Inside a drill mast, a block with two chain sheaves hangs on a cylinder rod. This guide keeps the block from swinging or turning, however the mast lies. One sits on each side.

- It stands on the block's steel cheek, which has two M8 threads 36 mm apart along the travel.
- Opposite is a square rail, 16 x 16, in line with the threads. Its face is 27.5 mm from the cheek, and the wall behind it 43.5 mm.
- To one side of the threads the cheek ends after 21 mm.
- Stroke 540 mm, up to 150 mm/s. The block runs onto the rail at assembly.
- Side load: the block's weight, about 30 kg.
- Grease is out of reach once the mast is closed.
- 50 pieces a year.

Without fresh grease, a plastic that slides on bare steel is the natural choice. The load is small: if one shoe carries all 300 N on its 50 x 8.5 mm flank, that is 0.7 MPa. At 50 a year I saw the blocks from acetal and mill them; a mould wouldn't pay.

The block is 40 x 70 and 36 high. Its groove is 17 wide for the 16 mm rail and 10 deep. It overlaps the rail by 8.5 mm and leaves 1.5 mm at the rail's face. Both ends flare by 3 mm a side over 10 mm, so the block finds the rail at assembly.

Acetal creeps under a tight screw. The two 11.5 mm holes therefore take headed steel sleeves, 16 long, which bear on the cheek and carry the preload. Counterbores of 15 mm let the M8 heads lie 2 mm below the groove's floor, clear of the rail.

The part in build123d (millimetres):

```python
"""Fork shoe."""

import math
from functools import cache
from build123d import *

SIDES = (-1, 1)  # the groove's two flanks
PLAY = 0.5  # between rail and groove, a side
FORK_RAIL = 16
SHOE_W, SHOE_T, SHOE_L, SHOE_GROOVE, SHOE_FLARE = 40, 36, 70, 10, (3, 10)
SHOE_SCREWS, SHOE_HOLE, SHOE_SINK, SHOE_SEAT, SHOE_COLLAR = (-18, 18), 11.5, 15, 16, 1.5
UP, DOWN = (Align.CENTER, Align.CENTER, Align.MIN), (Align.CENTER, Align.CENTER, Align.MAX)
CUT = Mode.SUBTRACT


def outline(*corners, mode=Mode.ADD):
    """A closed outline. A corner's third number is its radius or, if negative, its chamfer."""
    points, runs = [Vector(c[0], c[1]) for c in corners], []
    for k, corner in enumerate(corners):
        here, size = points[k], corner[2] if len(corner) > 2 else 0
        back, on = (points[k - 1] - here).normalized(), (points[(k + 1) % len(points)] - here).normalized()
        half = math.radians(back.get_angle(on)) / 2
        leg = size / math.tan(half) if size > 0 else -size
        crown = [here + (back + on).normalized() * (size / math.sin(half) - size)] if size > 0 else []
        runs.append([here + back * leg, *crown, here + on * leg])
    edges = []
    for run, after in zip(runs, runs[1:] + runs[:1]):
        edges += [Edge.make_three_point_arc(*part) if len(part) == 3 else Edge.make_line(*part)
                  for part in (run, [run[-1], after[0]]) if (part[0] - part[-1]).length > 1e-6]
    add(Face(Wire(edges)), mode=mode)


def drilled(d, depth, *places):
    with Locations(*places):
        Cylinder(d / 2, depth, align=DOWN, mode=CUT)


@cache
def make_fork_shoe():
    """It stands on a cheek at z = 0, and its flared groove runs on a rail along y: the block can neither swing nor turn, however the mast lies."""
    half, (wide, long), floor = FORK_RAIL / 2 + PLAY, SHOE_FLARE, SHOE_T - SHOE_GROOVE
    with BuildPart() as shoe:
        Box(SHOE_W, SHOE_L, SHOE_T, align=UP)
        with BuildSketch(Plane.XY.offset(floor)):
            flank = [(half + wide, -SHOE_L / 2), (half, long - SHOE_L / 2), (half, SHOE_L / 2 - long), (half + wide, SHOE_L / 2)]
            outline(*[(s * x, s * y) for s in SIDES for x, y in flank])
        extrude(amount=SHOE_GROOVE, mode=CUT)
        drilled(SHOE_SINK, floor - SHOE_SEAT + SHOE_COLLAR, *[Pos(0, y, floor) for y in SHOE_SCREWS])
        drilled(SHOE_HOLE, floor, *[Pos(0, y, floor) for y in SHOE_SCREWS])
    return shoe.part


result = make_fork_shoe()
```
